Design the piece between a plunger rod and its silicone suction cup.

The rod is 5.9 mm thick and ends in an M5 stud 6.5 mm long. The piece is tightened on it with a spanner, to 0.8 N m. At full stroke the piece is also the stop: it must land on a brass bush, 6 mm bore with a 0.2 mm chamfer, that lies 1 mm down inside a 7.6 mm recess. The tube round the recess is 10 mm across and must not be struck. A crash brings 50 N.

The cup has a neck hole of 6.2 mm, 3 mm long. Above it is a hollow that widens from 8.8 to 10.8 mm, keeps that width up to 6 mm from the cup's foot, and narrows to 5.8 mm at 8 mm. That thin shoulder folds downwards in use and needs room. The cup must go on and off by hand and hold against 2.6 N. Vacuum passes through, at least 2 mm wide. 2000 a year.

Spanner flats, a thread and round ends suggest turning from hexagon bar, in brass C360 with nickel plating. The hexagon is 8 mm across flats and 3.5 mm high.

Below it stands a boss of 7 mm diameter and 2.5 mm length. It enters the 7.6 mm recess and lands on the bush while the hexagon is still 1.5 mm above the tube. The contact ring runs from 6.4 to 7 mm, about 6.3 mm², so 50 N presses with 8 MPa.

The nipple's neck is 7 mm, which stretches the cup's 6.2 mm hole by 13 per cent and seals it. A 7.8 mm bead above keeps the cup on, and a cone lets it be pushed over by hand. The tip is only 4 mm thick, so the cup's shoulder can fold down round it.

The M5 thread is 7.7 mm deep and runs up into the neck, where 1 mm of wall remains. This keeps the piece short. A 2.2 mm hole carries the vacuum on.

CAD program (FreeCAD, mm):

```python
"""Cup holder."""

import math
import FreeCAD as App
import Part
from FreeCAD import Vector

M3, M4, M5 = 3, 4, 5
TAP_DRILL = {M3: 2.5, M4: 3.3, M5: 4.2}
AIR_BORE = 2.2  # for the vacuum, through rod and holder
HOLDER_AF, HOLDER_H = 8, 6
BOSS_D, BOSS_L = 7, 2.5  # under the holder's hexagon; it meets the brass bush at full stroke
HOLDER_TAP, HOLDER_DRILL = 7.7, 9  # depths
NECK_D, NECK_L = 7, 3
BEAD_D, BEAD_L, BEAD_CONE = 7.8, 0.8, 2
NIPPLE_TIP_D, NIPPLE_L = 4, 7.5
HEX_CHAMFER = 30  # degrees
HEX_LAND = 0.1  # the chamfer starts so far inside the flats
DRILL_POINT = 118  # degrees


def turned(outline):
    """A solid of revolution about Z from its (radius, height) outline."""
    points = [Vector(r, 0, z) for r, z in outline]
    face = Part.Face(Part.makePolygon(points + points[:1]))
    return face.revolve(Vector(0, 0, 0), Vector(0, 0, 1), 360)


def drilled(d, depth):
    """A blind hole with the drill's point, going up from z = 0."""
    point = d / 2 / math.tan(math.radians(DRILL_POINT / 2))
    return turned([(0, 0), (d / 2, 0), (d / 2, depth), (0, depth + point)])


def hex_chamfer(af):
    """(radius, depth) of the cone that turns off a hexagon's corners, from the end face to just past the corners."""
    land, beyond = af / 2 - HEX_LAND, af / math.sqrt(3) + HEX_LAND
    return [(land, 0), (beyond, (beyond - land) * math.tan(math.radians(HEX_CHAMFER)))]


def hexagon(af, height):
    """A length of hexagon bar on z = 0, its corners turned off at both ends."""
    radius = af / math.sqrt(3)
    corners = [Vector(radius * math.cos(math.radians(60 * i + 30)),
                      radius * math.sin(math.radians(60 * i + 30)), 0) for i in range(6)]
    # a corner on +x
    corners = [App.Rotation(Vector(0, 0, 1), -30).multVec(p) for p in corners]
    bar = Part.Face(Part.makePolygon(corners + corners[:1])).extrude(Vector(0, 0, height))
    chamfer = hex_chamfer(af)
    envelope = turned([(0, 0), *chamfer, *[(r, height - depth) for r, depth in reversed(chamfer)], (0, height)])
    return bar.common(envelope)


def nipple_outline():
    """(radius, height over the hexagon), from the root to the tip."""
    return [(NECK_D / 2, 0), (NECK_D / 2, NECK_L), (BEAD_D / 2, NECK_L), (BEAD_D / 2, NECK_L + BEAD_L),
            (NIPPLE_TIP_D / 2, NECK_L + BEAD_L + BEAD_CONE), (NIPPLE_TIP_D / 2, NIPPLE_L)]


holder = Part.makeCylinder(BOSS_D / 2, BOSS_L)
bar = hexagon(HOLDER_AF, HOLDER_H - BOSS_L).translated(Vector(0, 0, BOSS_L))
nipple = turned([(0, 0), *nipple_outline(), (0, NIPPLE_L)]).translated(Vector(0, 0, HOLDER_H))
holder = holder.multiFuse([bar, nipple]).removeSplitter()
holder = holder.cut(drilled(TAP_DRILL[M5], HOLDER_DRILL))
holder = holder.cut(Part.makeCylinder(M5 / 2, HOLDER_TAP))
holder = holder.cut(Part.makeCylinder(AIR_BORE / 2, HOLDER_H + NIPPLE_L + 2, Vector(0, 0, -1)))

result = holder.removeSplitter()
Part.show(result)
```
